- Holds lamp, mask and sensor board in line round a turning code disc. 100,000 a year.
- Datum: the bracket's face z = 0, on the axis; angles from x.
- Bracket: pilot 14 x 1.6; M2 threads at radius 14.4, at 0° and 180° for this part, and at 30°, 150° and 270° for the board's screws.
- Screw heads on the bracket, up to 4.5 across: radius 11.8 at 60° and 240°, radius 13.3 at 315°.
- Disc: 24 across, underside at z = 4.8. Its hub is 14 across from z = 3.8 and 8.5 below that.
- Lamp 3 x 2.5 with two leads, and above it a glass mask 4 x 4 x 0.5, both at radius 10.5, 90°. The mask stays clear of the disc.
- Board: 34 across, underside at z = 7, with 1.25 holes at radius 15, at 120° and 290°.
- Cover round it: 35.5 across. About 90 °C.

Lamp, mask and board must keep their places relative to one another, so one moulding sets all three. PPS-GF40 moves little at 90 °C.

A plate, 33.8 across and 2 thick, lies on the bracket. Its hole clears the pilot by 0.1 mm all round except at three flats, which centre it; three small faces are easier to correct in a mould than a whole bore.

Three hollow posts carry the board at 7 mm and pass its screws through to the bracket. Two thinner posts end in 1.2 mm pegs that place the board. All stand outside the disc.

The holder is 6 x 7.4 and 4.2 high. The lamp drops in from above to z = 1.1, and the mask lies in a square pocket at 3.8, so its top is 0.5 mm under the disc. A 2 mm slit lets the lamp's leads out. Holes of 5 mm clear the three screw heads.

The model, in CadQuery:

```python
"""Encoder base."""

import math
import cadquery as cq

CORNER_R = 0.8
COVER_AT = 60
LEAD_IN = 0.3
MOULD_DRAFT = 0.6
M2_CLEAR = 2.3
SEAL_LAND = 0.7
COVER_SEAL_WIDE = 2
COVER_SPIGOT_H = 2 * SEAL_LAND + COVER_SEAL_WIDE
BASE_PILOT_D = 14
EARTH_R, EARTH_ANGLE = 13.3, 315
RETAINER_SCREW_R = 11.8
RETAINER_ANGLES = (60, 240)
BASE_AT = COVER_AT + COVER_SPIGOT_H
BASE_D, BASE_T = 33.8, 2
BASE_PLAY = 0.2  # round the pilot, but for three flats that centre the base on it
BASE_SCREW_ANGLES = (0, 180)
HEAD_HOLE = 5  # for the heads of the retainer's and the earth's screws
POST_R, POST_D = 14.4, 4.3
POST_ANGLES = (30, 150, 270)
PEG_R, PEG_ANGLES = 15, (120, 290)  # two pegs set the board's sensor over the mask
PEG_D = 1.2
PEG_H = 1.4
PEG_POST_D = 2.6
TRACK_R = 10.5
LAMP_D = 3
HOLDER_SIZE = (6, 7.4)
LAMP_Z, MASK_Z = 1.1, 3.8  # above the base's underside
HOLDER_SLIT = 2
MASK_SIDE = 4
MASK_POCKET = 0.4
GLUE_GAP, MOULDED_GLUE_GAP = 0.05, 0.15
ENCODER_BOARD_AT = 70.4
BOARD_HOLE = 2.2


def slope(degrees):
    return math.tan(math.radians(degrees))


def polar(radius, degrees):
    return radius * math.cos(math.radians(degrees)), radius * math.sin(math.radians(degrees))


def drafted_box(size, radius, height):
    """A block with round corners that narrows from z = 0 toward that height."""
    outline = cq.Sketch().rect(*size).vertices().fillet(radius)
    return cq.Workplane("XY").placeSketch(outline).extrude(height, taper=MOULD_DRAFT)


POST_PLACES = [polar(POST_R, angle) for angle in POST_ANGLES]
BASE_SCREW_PLACES = [polar(POST_R, angle) for angle in BASE_SCREW_ANGLES]
PEG_PLACES = [polar(PEG_R, angle) for angle in PEG_ANGLES]
RETAINER_PLACES = [polar(RETAINER_SCREW_R, angle) for angle in RETAINER_ANGLES]
EARTH_PLACE = polar(EARTH_R, EARTH_ANGLE)

height, top = ENCODER_BOARD_AT - BASE_AT, MASK_Z + MASK_POCKET

base = (
    cq.Workplane("XY")
    .circle(BASE_D / 2)
    .extrude(BASE_T, taper=MOULD_DRAFT)
    .pushPoints(POST_PLACES)
    .circle(POST_D / 2)
    .extrude(height, taper=MOULD_DRAFT)
    .pushPoints(PEG_PLACES)
    .circle(PEG_POST_D / 2)
    .extrude(height, taper=MOULD_DRAFT)
)
pegs = (
    cq.Workplane("XY", origin=(0, 0, height))
    .pushPoints(PEG_PLACES)
    .circle(PEG_D / 2)
    .extrude(PEG_H)
)
base = base.union(pegs).edges(">Z").chamfer(LEAD_IN)

holder = drafted_box(HOLDER_SIZE, CORNER_R, top)  # holds lamp and mask under the disc's tracks
base = base.union(holder.translate((0, TRACK_R + (HOLDER_SIZE[1] - HOLDER_SIZE[0]) / 2, 0)))

pilot_flats = (
    cq.Workplane("XY")
    .polygon(3, 2 * BASE_PILOT_D)
    .extrude(BASE_T)
    .rotate((0, 0, 0), (0, 0, 1), POST_ANGLES[0])
)
pilot = cq.Workplane("XY").circle((BASE_PILOT_D + BASE_PLAY) / 2).extrude(BASE_T).intersect(pilot_flats)
screw_holes = cq.Workplane("XY").pushPoints(BASE_SCREW_PLACES).circle(M2_CLEAR / 2).extrude(BASE_T)
head_holes = (
    cq.Workplane("XY")
    .pushPoints([*RETAINER_PLACES, EARTH_PLACE])
    .circle(HEAD_HOLE / 2)
    .extrude(BASE_T)
)
base = base.cut(pilot).cut(screw_holes).cut(head_holes)

mask = (
    cq.Workplane("XY", origin=(0, TRACK_R, MASK_Z))
    .rect(MASK_SIDE + GLUE_GAP, MASK_SIDE + GLUE_GAP)
    .extrude(MASK_POCKET)
)
lamp = (
    cq.Workplane("XY", origin=(0, TRACK_R, LAMP_Z))
    .circle((LAMP_D + MOULDED_GLUE_GAP) / 2)
    .extrude(top, taper=-MOULD_DRAFT)
)
slit = (
    cq.Workplane("XY", origin=(0, TRACK_R, BASE_T))
    .rect(HOLDER_SLIT, BASE_D / 4, centered=(True, False))  # for the lamp's leads
    .extrude(top, taper=-MOULD_DRAFT)
)
base = base.cut(mask).cut(lamp).cut(slit)

board_holes = (
    cq.Workplane("XY")
    .pushPoints(POST_PLACES)
    .circle(BOARD_HOLE / 2 + height * slope(MOULD_DRAFT))
    .extrude(height, taper=MOULD_DRAFT)
)
result = base.cut(board_holes)
```
